- At the rear of a 24,000 rpm spindle shaft: hold the bearings' inner rings, carry the cooling fan, and keep dust from the bearings.
- Datum: rear face of the last inner ring, measured rearward.
- Shaft: ends at -0.5. Its hole is Ø7 down to -4, then M6 left-hand to -16.5.
- Inner ring: face from Ø10 to Ø15. The outer ring, up to Ø26, must not be touched.
- Housing: bore 26.02, ending at +2.
- Fan: plastic, Ø37, its back at +3, its hub 3 high. It is glued on for good, and must not turn on its seat.
- A fixed grille stands at +11.5.
- Bearing changes: it comes out with the fan still on.
- Load: 40 N rearward from the bearing spring.
- 3,000 a year.

Anything off centre here shakes the shaft, so weight and centring come first. In 7075 the bolt weighs about 6 g; steel would be 17 g. The spring's 40 N puts only 2.4 MPa on the 4.6 mm neck, so aluminium is strong enough for it. Tightening loads the neck far more, so the torque has to be limited.

A Ø6.99 pilot, with 0.01 play in the shaft's hole, centres the bolt; the M6 thread behind it only pulls. The thread engages over 9 mm.

A raised pad, Ø14 x 0.5, bears on the inner ring and keeps the flange off the outer one. The flange is Ø25.6 and runs in the housing's mouth with 0.21 mm all round: a seal without contact.

The head is a hexagon, 8 across and 7.5 long. Its flats drive the fan, and 4.5 mm stands out of the hub for a socket spanner, so the fan need not come off. It ends 1 mm short of the grille. Thread, pilot, pad and flange are turned in one chucking.

The model, in CadQuery:

```python
"""Rear bolt."""

import math

import cadquery as cq

PILOT_FIT = 0.01  # play of the pilot that centres the bolt in the shaft's hole
GAP = 0.2  # labyrinth, radial
LEAD_IN = 0.5
RELIEF_W = 1.5
REAR_OD = 26
BOLT_D = 6
BOLT_L = 14
BOLT_NECK_D = 4.6
BOLT_PILOT_D, BOLT_PILOT_L = 7, 3.5
BOLT_PAD_D, BOLT_PAD_H, BOLT_FLANGE_T = 14, 0.5, 3
BOLT_FLANGE_D = REAR_OD - 2 * GAP
DRIVE_AF = 8
DRIVE_L = 7.5

bolt = (
    cq.Workplane("XY", origin=(0, 0, -BOLT_L))
    .circle(BOLT_D / 2)
    .extrude(BOLT_L - BOLT_PILOT_L - RELIEF_W)
    .faces("<Z")
    .edges()
    .chamfer(LEAD_IN)
    .faces(">Z")
    .workplane()
    .circle(BOLT_NECK_D / 2)
    .extrude(RELIEF_W)
    .faces(">Z")
    .workplane()
    .circle((BOLT_PILOT_D - PILOT_FIT) / 2)
    .extrude(BOLT_PILOT_L)
    .faces(">Z")
    .workplane()
    .circle(BOLT_PAD_D / 2)
    .extrude(BOLT_PAD_H)  # bears on the inner ring only
    .faces(">Z")
    .workplane()
    .circle(BOLT_FLANGE_D / 2)
    .extrude(BOLT_FLANGE_T - BOLT_PAD_H)
)

# The bolt's hexagon: it drives the fan, and stands out of its hub for a socket spanner.
drive = (
    cq.Workplane("XY", origin=(0, 0, BOLT_FLANGE_T))
    .polygon(6, DRIVE_AF / math.cos(math.pi / 6))
    .extrude(DRIVE_L)
)

result = bolt.union(drive)
```
